- Holds the window of an outdoor pressure gauge. A fitter must be able to take it off and refit it with the gauge on its pipe.
- Window: 94.4 mm across, 4 mm thick, on a rubber gasket that has to be squeezed by 1.3 mm. The scale behind it is 82 mm across and must stay in view.
- Case neck: 97 mm outside, with four ramps at 90 degrees, 99.6 mm across their crests, each spanning 34 degrees. Their rear flanks slope at 4 degrees, rearward as they run clockwise seen from the front, and end in a stop. When closed, each flank's middle lies 7.6 mm behind the glass's front face.
- The case reaches its full 100 mm diameter 17.5 mm behind that face.
- Load: about 450 N from the gasket (estimate), plus 0.05 MPa × 7,000 mm² = 350 N on the glass in a burst.
- Gauges stand in rows, 115 mm each.
- -40 to +60 °C, hosed down. 40,000 a year.

The ring has to clamp the glass with up to 800 N and still come off on the line, so it closes with a twist and has no screws.

- **Form:** a cup drawn from 0.5 mm stainless 304, with its opening punched and four cams indented. At 101.2 mm outside it fits the 115 mm row, and its 100.2 mm bore clears the ramps by 0.3 mm.
- **Cams:** they reach in to 97.6 mm across, which overlaps the ramps by 1 mm and clears the neck by 0.3 mm. Each spans 27 degrees and passes through the 56 degree gaps.
- **Slope:** 4 degrees, to match the ramps. Its tangent is 0.07, less than the friction of steel on steel, wet or dry, so the ring stays put.
- **Twist:** 35 degrees advances it 35/360 × 314 × 0.07 = 2.1 mm. That exceeds the 1.3 mm squeeze, so it starts loose.
- **Lip:** the 87 mm opening shows the whole scale and holds 3.7 mm of glass all round.
- **Skirt:** 17 mm deep, it covers neck and ramps.

The part in FreeCAD (millimetres):

```python
"""Bayonet ring. Z runs rearward from the outside of the lip; the glass's front face lies at z = 0.5."""

import FreeCAD as App
import Part
from FreeCAD import Vector

CASE_R = 50
RING_R, RING_T, RING_W, RING_EDGE_R = 50.6, 0.5, 17, 2
RING_OPENING_D = 87
CAMS, CAM_L, CAM_W, CAM_DEPTH, CAM_SLOPE, CAM_Z, CAM_ANGLE = 4, 22, 2.2, 1.3, 4, 9.7, 63
RAMP_L = 26
CREST_R = 0.5
ORIGIN, X, Z = Vector(0, 0, 0), Vector(1, 0, 0), Vector(0, 0, 1)


def cup(radius, height, edge_r, sheet):
    """A drawn cup that stands on its bottom."""
    drawn = Part.makeCylinder(radius, height)
    drawn = drawn.makeFillet(edge_r, [e for e in drawn.Edges if e.CenterOfMass.z < 1e-4])
    hollow = Part.makeCylinder(radius - sheet, height - sheet, Vector(0, 0, sheet))
    hollow = hollow.makeFillet(edge_r - sheet, [e for e in hollow.Edges if e.CenterOfMass.z < sheet + 1e-4])
    return drawn.cut(hollow)


def bayonet_beads(plan, root_r, crest_r):
    """Slanted beads round a cylinder, each from root_r to a rounded crest at crest_r; the plan's origin is a cam's middle."""
    # The cylinders' seams are turned to -x, away from the bead
    outer, inner = [
        Part.makeCylinder(r, RAMP_L, Vector(0, 0, -RAMP_L / 2)).rotated(ORIGIN, Z, 180)
        for r in (max(root_r, crest_r), min(root_r, crest_r))
    ]
    bead = plan.rotated(ORIGIN, X, CAM_SLOPE).extrude(Vector(2 * CASE_R, 0, 0))
    bead = bead.common(outer).cut(inner).Solids[0]
    crest = [f for f in bead.Faces
             if isinstance(f.Surface, Part.Cylinder) and abs(f.Surface.Radius - crest_r) < 1e-4][0]
    bead = bead.makeFillet(CREST_R, crest.Edges)
    return [bead.rotated(ORIGIN, Z, CAM_ANGLE + 360 * k / CAMS).translated(Vector(0, 0, CAM_Z)) for k in range(CAMS)]


def cam_plan(grow):
    r = CAM_W / 2 + grow
    y = (CAM_L - CAM_W) / 2
    return Part.Face(Part.Wire([
        Part.LineSegment(Vector(0, -y, -r), Vector(0, y, -r)).toShape(),
        Part.Arc(Vector(0, y, -r), Vector(0, y + r, 0), Vector(0, y, r)).toShape(),
        Part.LineSegment(Vector(0, y, r), Vector(0, -y, r)).toShape(),
        Part.Arc(Vector(0, -y, r), Vector(0, -y - r, 0), Vector(0, -y, -r)).toShape(),
    ]))


ring = cup(RING_R, RING_W, RING_EDGE_R, RING_T)
ring = ring.cut(Part.makeCylinder(RING_OPENING_D / 2, RING_W + 2, Vector(0, 0, -1)))
ring = ring.fuse(bayonet_beads(cam_plan(RING_T), RING_R - RING_T / 2, RING_R - RING_T - CAM_DEPTH)).removeSplitter()
ring = ring.cut(bayonet_beads(cam_plan(0), RING_R + RING_T, RING_R - CAM_DEPTH)).removeSplitter()

result = ring
Part.show(result)
```
